In a DN100 vacuum valve this piece turns 90° to shut the bore, holds one atmosphere (810 N) from either side and takes up to 25 N m from the handle. From its centre along the turning axis it meets a rubber seat of 98.2 mm clamped bore, to be pressed in 1.4 mm all round, with a spherical cup round each stem hole and a sealing bead of 11.8 mm bore at 53.5 mm; bushes of 13 mm bore at 58 to 75 mm on the handle's side and 58 to 68 mm on the other, where the body's channel ends at 74 mm; and a handle with an 11 mm square socket from 76 to 90 mm, kept on by a 4 mm dog at 82.5 mm. It may have no threads or blind holes inside the seat, and 2,000 are made a year.

A disc screwed to a shaft would put threads in the vacuum, so lens, bosses and stems are one 304 drop forging. At 2,000 a year that pays for dies and saves milling the lens from a block.

Rim and stem shoulders are turned to one 101 mm sphere on the stem axis. It presses 1.4 mm into the seat, and the shoulders stay in their cups at every angle. The lens is 11 mm thick in the middle and thins toward the rim, to keep the open bore clear.

The 12.85 mm stems run with 0.15 mm play. Half the air load bends the longer one to about 33 MPa, against a yield near 205. Ends and square have 30° ramps that start at 10.5 and 10.9 mm, below the 11.8 mm beads, so the rubber rides up without being cut. The square is 10.9 mm, with a hole 4.3 mm wide and 1.5 mm deep for the dog. Polishing to Ra 0.2 spares the seat.

CAD program (build123d, mm):

```python
"""Disc. Stems along x, faces toward y. Rim and stem shoulders lie on one sphere."""

from math import radians, tan
from build123d import *

LEAD = 0.5  # the forged bosses keep their full width to this far short of RIM_TO; the sphere then trims them
PAD_X = 75.5  # the body's flat under the handle, from the disc's centre
SEAT_D = 116
DISC_D = 101  # the sealing sphere, held to 0.05 either way and polished to Ra 0.2
DISC_T, RIM_T = 11, 5  # the lens in its middle and where its edge starts
RIM_FROM, RIM_TO, RIM_R = 48.5, 52, 3  # the sphere cuts the edge to a land, whose corners polishing rounds
BOSS_D, BOSS_FROM, BOSS_TO = 20, 18, 46
STEM_D, STEM_END = 12.85, 89.5
RAMP_L, RAMP_ANGLE = 2, 30  # both ends and the foot of the square lead the seat's beads on
RAMP_H = RAMP_L * tan(radians(RAMP_ANGLE))
SQUARE, SQUARE_PLAY = 11, 0.1  # drive square
FLAT = (SQUARE - SQUARE_PLAY) / 2
DOG_HOLE, DOG_DEPTH = 4.3, 1.5  # the set screw's dog stands in the square and keeps the handle on
CENTRE_D = 3  # 60 degree centre holes
CENTRE_DEPTH = CENTRE_D / 2 / tan(radians(30))
PIVOT_BUSH_L = 10
PIVOT_BUSH_END = SEAT_D / 2 + PIVOT_BUSH_L
PIVOT_END = PIVOT_BUSH_END + RAMP_L
SET_AT = 7
HUB_FOOT = 0.5
SQUARE_FROM = PAD_X + HUB_FOOT


def corners(sketch, *points):
    """The corners of a sketch that lie at the given points."""
    return [sketch.vertices().sort_by_distance((*point, 0))[0] for point in points]


def disc_form():
    """The lens and its two stem bosses, as the dies form them."""
    with BuildPart() as form:
        with BuildSketch() as lens:
            with BuildLine():
                TangentArc((0, DISC_T / 2), (RIM_FROM, RIM_T / 2), tangent=(1, 0))
                Polyline((RIM_FROM, RIM_T / 2), (RIM_TO, 0), (0, 0), (0, DISC_T / 2))
            make_face()
            fillet(corners(lens, (RIM_FROM, RIM_T / 2)), RIM_R)
            mirror(about=Plane.XZ)
        revolve(axis=Axis.Y)
        with BuildSketch(Plane.XZ):
            Polygon((BOSS_FROM, 0), (RIM_TO + BOSS_D / 2, 0), (RIM_TO - LEAD, BOSS_D / 2), (BOSS_TO, BOSS_D / 2), align=None)
            mirror(about=Plane.YZ)
        revolve(axis=Axis.X)
    return form.part


stem = STEM_D / 2
with BuildPart() as disc:
    add(disc_form())
    Sphere(DISC_D / 2, rotation=(0, 90, 90), mode=Mode.INTERSECT)
    with BuildSketch():
        Polygon((CENTRE_DEPTH - PIVOT_END, 0), (STEM_END - CENTRE_DEPTH, 0), (STEM_END, CENTRE_D / 2), (STEM_END, stem - RAMP_H),
                (STEM_END - RAMP_L, stem), (RAMP_L - PIVOT_END, stem), (-PIVOT_END, stem - RAMP_H), (-PIVOT_END, CENTRE_D / 2), align=None)
        Rectangle(2 * BOSS_TO, BOSS_D, mode=Mode.SUBTRACT)
    revolve(axis=Axis.X)
    for plane in (Plane.XY, Plane.XZ):
        with BuildSketch(plane):
            Polygon((SQUARE_FROM, FLAT), (STEM_END, FLAT), (STEM_END, FLAT + RAMP_H), (SQUARE_FROM - RAMP_L, FLAT + RAMP_H), align=None)
            mirror(about=Plane.XZ)
        extrude(amount=stem, both=True, mode=Mode.SUBTRACT)
    with Locations(Location((PAD_X + SET_AT, FLAT, 0), (-90, 0, 0))):
        Hole(DOG_HOLE / 2, DOG_DEPTH)

result = disc.part
```
